Rain runs down the robot's mast and across the flat top of the aluminium hood below it. The mast ends above the hood and sits over a steel post, 63.5 mm square, which comes up through a hole 70 mm square. Design the upstand that keeps this water out.

Heights count from the hood's top, and widths from the mast's axis. The mast carries a skirt, 132 mm square inside, whose lower edge hangs at 10. Under the skirt's roof, at 25, sits a foam gasket, 10 thick when free, 118 square outside and 66 inside. Your part must press into it by about a third. When the mast is taken off, it lifts straight up.

There is no load beyond the foam's push. It lives in sun, rain and washing water. One a robot, 120 a year.

The gasket's free underside is at 15 mm. A third of its 10 mm thickness is about 3, so the upstand is 18 mm high. Its top then lies 8 mm above the skirt's lower edge, and blown rain has to climb before it even reaches the foam.

For the plan I take standard square tube, 100 × 100 × 3. It surrounds the 70 mm hole with 12 mm to spare inside. Its wall runs 47 to 50 mm from the axis, near the middle of the foam, which covers 33 to 59. To the skirt there are 16 mm, so water drains and the mast can be lowered without scraping.

A slice sawn from 6063 tube has closed corners, with no joint to leak. It welds to the aluminium hood, and the 3 mm edge presses the foam without cutting it.

CAD program (FreeCAD, mm):

```python
"""Mast curb. Upstand on the hood, under the mast's rain skirt"""

import FreeCAD as App
import Part
from FreeCAD import Vector

CURB_TUBE = (100, 100, 3, 3)
CURB_H = 18

w, h, wall, r = CURB_TUBE

curb = Part.makeBox(w, h, CURB_H, Vector(-w / 2, -h / 2, 0))
corners = [e for e in curb.Edges if e.BoundBox.ZLength > CURB_H / 2]
curb = curb.makeFillet(r, corners)

bore = Part.makeBox(w - 2 * wall, h - 2 * wall, CURB_H + 2, Vector(-w / 2 + wall, -h / 2 + wall, -1))
curb = curb.cut(bore)

result = curb
Part.show(result)
```
